- Carries the light source and the reading board of an optical encoder, and keeps dust off the glass disc between them.
- Datum: the tops of three bracket pillars, on the shaft's axis, z rearward.
- Pillars: 20 mm from the axis at 60, 180 and 300 degrees, tapped M3. Their inner sides are bored to 34 mm, 2 mm deep.
- Board: 48 mm across, 1.6 thick, front face at z = 9. It has 3.4 mm holes over the pillars and two 1.5 mm locating holes 19.5 mm from the axis at 150 and 330 degrees.
- Source: can 4.7 mm across and 3.5 long, lens 1.5 mm beyond it, foot flange 5.4 mm. It stands at (0, 13) and shines along z.
- Turning parts: hub 16 mm; disc 32 mm, from z = 4.6 to 5.6.
- The board must sit within about 0.05 mm of true to the axis.
- Room: 50 mm across. Warm, dry air. 20,000 a year.

Position matters more than strength here, so I use PPS-GF40, which shrinks little and holds its size when warm. One moulding locates both the source and the board.

A ring of 34 mm, 1.5 mm deep, centres the base in the bored pillars. Two pegs of 1.48 mm on the rim then locate the board, so it needs no adjustment. Three 6.6 mm columns stand over the pillars, and the screws clamp board, column and pillar in one line. The columns clear the disc by 0.7 mm.

A 2 mm wall, 41 mm across, rises to the board and closes the cup. The floor's opening is 17 mm, which leaves only 0.5 mm round the hub for dust.

The source's seat extends 1.5 mm below the 2 mm floor. It guides the whole 3.5 mm of the can, so the beam stays square, and it keeps the lens 1.1 mm below the disc.

The part in FreeCAD (millimetres):

```python
"""Encoder base. A cup that carries emitter and board, and keeps dust off the disc."""

import math
import FreeCAD as App
import Part
from FreeCAD import Vector

M3_CLEAR = 3.4
WALL = 2
BOARD_T = 1.6
PILLAR_R = 20
PILLAR_ANGLE = 60
BASE_Z = 104
BASE_T = 2
RING_D = 41
EAR_D = 6.6
REGISTER_D, REGISTER_H = 34, 1.5  # ring that enters the bored pillars; centres the base on the shaft's axis
DOWEL_R, DOWEL_ANGLE, DOWEL_D = 19.5, 150, 1.5  # two pegs of the base locate the board
HUB_D = 16
PCB_Z = 113
PCB_HOLE = M3_CLEAR
LED_D = 4.7
TRACK_R = 13


def polar(r, angle):
    return Vector(r * math.cos(math.radians(angle)), r * math.sin(math.radians(angle)), 0)


PILLARS = [polar(PILLAR_R, PILLAR_ANGLE + 120 * k) for k in range(3)]
DOWELS = [polar(DOWEL_R, DOWEL_ANGLE + 180 * k) for k in range(2)]
ORIGIN, UP = Vector(0, 0, 0), Vector(0, 0, 1)

height, r, draft = PCB_Z - BASE_Z, RING_D / 2, 0.1

# the turns put the seams where another body covers them, so that no face is split
cup = Part.makeCone(r, r - draft, height)
cup = cup.cut(Part.makeCone(r - WALL, r - WALL + draft, height - BASE_T, Vector(0, 0, BASE_T)))
cup = cup.rotated(ORIGIN, UP, 180)

low = Vector(0, 0, -REGISTER_H)
register = Part.makeCylinder(REGISTER_D / 2, REGISTER_H, low)
register = register.makeChamfer(0.3, [e for e in register.Edges if e.BoundBox.ZMax < -REGISTER_H / 2])
bore = Part.makeCylinder(REGISTER_D / 2 - WALL, REGISTER_H, low)
register = register.cut(bore.rotated(ORIGIN, UP, 90))

ears = []
for k, p in enumerate(PILLARS):
    ear = Part.makeCone(EAR_D / 2, EAR_D / 2 - draft, height, p)
    ears.append(ear.rotated(p, UP, PILLAR_ANGLE + 120 * k + 90))

# seat of the emitter
led = Vector(0, TRACK_R, -REGISTER_H)
seat = Part.makeCylinder(LED_D / 2 + 1.2, REGISTER_H, led).rotated(led, UP, 90)

pegs = []
for p in DOWELS:
    peg = Part.makeCylinder(DOWEL_D / 2 - 0.01, BOARD_T, p + Vector(0, 0, height))
    pegs.append(peg.makeChamfer(0.2, [e for e in peg.Edges if e.BoundBox.ZMin > height + BOARD_T / 2]))

base = cup.multiFuse([register, seat] + ears + pegs).removeSplitter()

holes = [Part.makeCone(PCB_HOLE / 2, PCB_HOLE / 2 + draft, height, p) for p in PILLARS]
holes.append(Part.makeCylinder(HUB_D / 2 + 0.5, REGISTER_H + BASE_T, low))
holes.append(Part.makeCylinder(LED_D / 2 + 0.05, REGISTER_H + BASE_T, led))
for hole in holes:
    base = base.cut(hole)

result = base.removeSplitter()
Part.show(result)
```
